- The wheel takes the motor's drive in a small servo and passes it to a pinion on the same axis.
- Datum: wheel axis and underside, z up.
- Driver: brass pinion, 9 teeth, module 0.3, 20°, profile shift +0.5, tip 3.5 mm, 9 mm away, z = -0.85 to 1.15.
- Its own pinion: 11 teeth, module 0.3, shift +0.5, turned down to 3.6 mm from z = -0.1 to 1.0, full teeth above. The two must turn as one.
- Room: floor at z = -0.35, another gear at z = 1.35, a 5 mm shaft 10.5 mm away. At assembly it passes sideways through a gap 1.3 mm high.
- 0.07 N m at stall, 3,400 rpm, greased.
- 50,000 a year.

The centre distance settles the teeth: 9 mm at module 0.3 takes 60 in all, so 51 here, with a shift of -0.5 to match the pinion. The tip circle is 15.6 mm, which passes the neighbouring shaft with 0.2 mm to spare.

The tooth force is only 0.07 N m / 7.65 mm = 9 N, so brass C260 will do and no hardening is needed. The wheel is 1 mm thick, because it has to pass a 1.3 mm gap. A flat part that thin is blanked and pierced from strip, which at this volume is quicker than turning, and then broached and hobbed.

The middle is pierced to 3.1 mm and broached to a star that matches the pinion's turned-down teeth, with a 0.01 mm press. The teeth carry the torque, so the press only has to stop the wheel working loose.

The model, in CadQuery:

```python
"""First wheel."""

import math
import cadquery as cq


class Gear:
    """An involute spur gear with a tooth on +x."""

    def __init__(self, module, teeth, shift, tip_d, pressure_angle=20, backlash=0.01):
        self.module = module
        self.teeth = teeth
        self.shift = shift
        self.tip_d = tip_d
        self.pressure_angle = pressure_angle
        self.backlash = backlash
        self.pitch_d = module * teeth
        self.root_d = module * (teeth - 2.5 + 2 * shift)
        self.base_d = self.pitch_d * math.cos(math.radians(pressure_angle))

    def flank(self, d, tooth, side):
        """The point at diameter d on one side (1 or -1) of a tooth."""
        alpha, roll = math.radians(self.pressure_angle), math.acos(min(1, self.base_d / d))
        thick = self.module * (math.pi / 2 + 2 * self.shift * math.tan(alpha)) - self.backlash
        half = thick / self.pitch_d + math.tan(alpha) - alpha - math.tan(roll) + roll
        return polar(d / 2, 360 * tooth / self.teeth + side * math.degrees(half))


def polar(r, angle):
    return r * math.cos(math.radians(angle)), r * math.sin(math.radians(angle))


STUB_PRESS = 0.01  # on a stub's tips and flanks: its teeth carry the torque, and its bore closes by a few microns only

wheel_gear = Gear(0.3, 51, -0.5, 15.6, backlash=0.06)
wheel_z = (25.85, 26.85)  # underside, top
stub_d = 3.6
pilot_d = 3.1  # the hole that is broached to a star

# The broached hole of a wheel, a light press fit on the pinion's stub teeth.
star = Gear(0.3, 11, 0.5, stub_d - STUB_PRESS, backlash=0.02 + STUB_PRESS)


def toothed(gear):
    """The outline of a gear."""
    start = max(gear.root_d, gear.base_d)
    steps = [start + (gear.tip_d - start) * f for f in (0, 0.15, 0.4, 0.7, 1)]
    outline = cq.Workplane("XY").moveTo(*gear.flank(gear.root_d, 0, -1))
    for k in range(gear.teeth):
        if gear.root_d < start:
            outline = outline.lineTo(*gear.flank(start, k, -1))
        outline = (
            outline
            .spline([gear.flank(d, k, -1) for d in steps[1:]], includeCurrent=True)
            .threePointArc(polar(gear.tip_d / 2, 360 * k / gear.teeth), gear.flank(gear.tip_d, k, 1))
            .spline([gear.flank(d, k, 1) for d in steps[-2::-1]], includeCurrent=True)
        )
        if gear.root_d < start:
            outline = outline.lineTo(*gear.flank(gear.root_d, k, 1))
        outline = outline.threePointArc(
            polar(gear.root_d / 2, 360 * (k + 0.5) / gear.teeth), gear.flank(gear.root_d, k + 1, -1)
        )
    return outline.close()


thickness = wheel_z[1] - wheel_z[0]

result = (
    toothed(wheel_gear)
    .extrude(thickness)
    .cut(cq.Workplane("XY").circle(pilot_d / 2).extrude(thickness))
    .cut(toothed(star).extrude(thickness))
)
```
